As the first segment of a driven finger, this part swings 93° on a 2.5 mm spindle through a fixed fork 5.6 mm wide, inside a fairing with 13.4 mm of clear width; 1,200 are needed a year. Measured from the spindle's axis, a gearmotor of 10 mm diameter lies 12 mm toward the back, from 3 mm behind the axis to 34 mm ahead, a joint head with an 11.5 mm bore is bonded on from 29 mm, and a steel bracket 11.4 mm wide sits against the rear end, held by M1.6 screws 4.3 mm to either side and 3.4 mm toward the back, and pushes toward the back with up to 500 N, the thrust of the worm that it carries. A cord 1.2 mm wide must pass in the middle, on the motor's palm side, through a pressed-in PTFE liner 2.1 mm outside and 1.4 mm inside with flared ends, and a 0.5 by 1 mm lead beside it; at 93° the fork's flat top lies 3.4 mm from the axis, parallel to the motor, and must stop the finger.

A thin tube and two loaded lugs in one piece call for a strong light metal: 7075-T6, milled and anodised.

The body is 12 mm wide, which leaves 1 mm of wall round the 10 mm motor bore. A 5.8 mm slot makes the two lugs, and their 4 mm seats for bronze bushes are reamed in line.

Friction under two M1.6 screws can't hold the bracket's 500 N, so a key 2 mm wide and 0.8 mm high crosses the rear end. It bears on 5.6 mm of length in all, at about 112 MPa.

Between motor and palm face runs a 2 mm way for the cord, with 0.8 mm of wall on either side. At the slot it opens to 2.8 mm for the liner's flare. Its front end is drawn square, so a flare there would stand proud under the joint head: that end must be countersunk too, to 2.3 mm, which just clears the spigot. A second way takes the lead, which leaves by a side window and passes the spindle in a 0.3 mm rebate. A third, blind, takes a dowel that clocks the joint head. The head fits over an 11.2 mm spigot.

The root of the tube is flat across more than the fork's width, 3.4 mm from the axis, so it lands squarely at 93°.

The model, in CadQuery:

```python
"""Motor housing. The first segment: a tube for the gearmotor on two lugs."""

import cadquery as cq

TAP_DRILL = {1.6: 1.25, 2: 1.6, 2.5: 2.05, 3: 2.5, 4: 3.3}
PITCH = {1.6: 0.35, 2: 0.4, 2.5: 0.45, 3: 0.5, 4: 0.7}
FORK_W = 5.6
KNUCKLE_BUSH_D = 4
MOTOR_Y = 12
MOTOR_D = 10
MOTOR_FACE = -3
HOUSING_W, LUG_R, LUG_ROUND, SLOT_W, SLOT_ROOF, KEY_W, KEY_H = 12, 4.2, 4, FORK_W + 0.2, 5.6, 2, 0.8
TUBE_PALM, TUBE_CORNER, SEAM, SPIGOT_D, SPIGOT_END = 3.4, 5, 29, 11.2, 33
ROOT_END, ROOT_CORNER = 8.2, 2.8  # the tube's root is flat across the fork, on which it lands
WAY_D, WAY_POINT, TENDON_WAY, LEAD_WAY, PEG_WAY = 2, 0.4, (0, 5.2), (3, 5.9), (-3, 5.9)
LEAD_WINDOW, LEAD_WINDOW_W, LEAD_WINDOW_FLOOR, LEAD_REBATE, REBATE_R = (2, 10), 1.6, 3.5, 0.3, 2.5  # the rebate gives the lead room under the fairing
BRACKET_W, BRACKET_SCREW, BRACKET_THREAD, DOWEL_DEPTH = HOUSING_W - 2 * LEAD_REBATE, (4.3, 3.4), 3.4, 5
TENDON_MOUTH = 2.8


def turned(profile, at):
    """Revolves (radius, height) corners about a vertical axis through a point."""
    return cq.Workplane("XZ", origin=at).polyline(profile).close().revolve(360, (0, 0), (0, 1))


def blind(size, at, depth):
    """A tapped blind hole, going up, with the tap drill's run-out over it."""
    drill, end = TAP_DRILL[size] / 2, depth + 3 * PITCH[size]
    return turned([(0, 0), (size / 2, 0), (size / 2, depth), (drill, depth), (drill, end), (0, end + 0.6 * drill)], at)


def housing_plan(z, palm=-LUG_R, corner=0.8):
    half = HOUSING_W / 2
    return (
        cq.Workplane("XY", origin=(0, 0, z))
        .moveTo(half, MOTOR_Y)
        .lineTo(half, palm + corner)
        .tangentArcPoint((-corner, -corner))
        .lineTo(corner - half, palm)
        .tangentArcPoint((-corner, corner))
        .lineTo(-half, MOTOR_Y)
        .threePointArc((0, MOTOR_Y + half), (half, MOTOR_Y))
        .close()
    )


lug_side = (
    cq.Workplane("YZ")
    .moveTo(-LUG_R, -5)
    .lineTo(20, -5)
    .lineTo(20, LUG_R)
    .lineTo(LUG_ROUND - LUG_R, LUG_R)
    .tangentArcPoint((-LUG_ROUND, -LUG_ROUND))
    .close()
    .extrude(HOUSING_W / 2, both=True)
)
spigot = cq.Workplane("XY", origin=(0, MOTOR_Y, SEAM)).circle(SPIGOT_D / 2).extrude(SPIGOT_END - SEAM)
# takes the worm's thrust from the bracket
key = cq.Workplane("XY", origin=(0, 0, MOTOR_FACE - KEY_H)).box(HOUSING_W, KEY_W, KEY_H, centered=(True, True, False))

housing = (
    housing_plan(MOTOR_FACE).extrude(LUG_R - MOTOR_FACE)
    .intersect(lug_side)
    .union(housing_plan(LUG_R, TUBE_PALM, ROOT_CORNER).extrude(ROOT_END - LUG_R))
    .union(housing_plan(ROOT_END, TUBE_PALM, TUBE_CORNER).extrude(SEAM - ROOT_END))
    .union(spigot)
    .union(key)
)

r = MOTOR_D / 2
housing = housing.cut(turned(
    [(0, MOTOR_FACE), (r + 0.25, MOTOR_FACE), (r, MOTOR_FACE + 0.25), (r, SPIGOT_END), (0, SPIGOT_END)],
    (0, MOTOR_Y, 0),
))

slot = cq.Workplane("XY", origin=(0, -10, -5)).box(SLOT_W, MOTOR_Y + 10, SLOT_ROOF + 5, centered=(True, False, False))
# the lead swings here
rebate = (
    cq.Workplane("XY", origin=(BRACKET_W / 2, -10, -5))
    .box(HOUSING_W - BRACKET_W / 2, LEAD_WAY[1] + 2 * REBATE_R + 10, LUG_R + 5, centered=False)
    .edges("|Z")
    .fillet(REBATE_R)
)
knuckle = cq.Workplane("YZ").circle(KNUCKLE_BUSH_D / 2).extrude(HOUSING_W / 2, both=True)
housing = housing.cut(slot).cut(rebate).cut(knuckle)

for way, end in ((TENDON_WAY, 0), (LEAD_WAY, ROOT_END - 1), (PEG_WAY, SEAM - DOWEL_DEPTH)):
    housing = housing.cut(turned([(0, SEAM), (WAY_D / 2, SEAM), (WAY_D / 2, end), (0, end - WAY_POINT)], (*way, 0)))

# the tendon's liner is flared into this
housing = housing.cut(turned([(0, 0), (TENDON_MOUTH / 2, 0), (0, TENDON_MOUTH / 2)], (*TENDON_WAY, SLOT_ROOF)))

# the lead comes out beside the spindle
window = (
    cq.Workplane("YZ", origin=(LEAD_WINDOW_FLOOR, LEAD_WAY[1], sum(LEAD_WINDOW) / 2))
    .slot2D(LEAD_WINDOW[1] - LEAD_WINDOW[0] + LEAD_WINDOW_W, LEAD_WINDOW_W, 90)
    .extrude(HOUSING_W)
)
housing = housing.cut(window)

for x in (-BRACKET_SCREW[0], BRACKET_SCREW[0]):
    housing = housing.cut(blind(1.6, (x, BRACKET_SCREW[1], MOTOR_FACE), BRACKET_THREAD))

result = housing
```
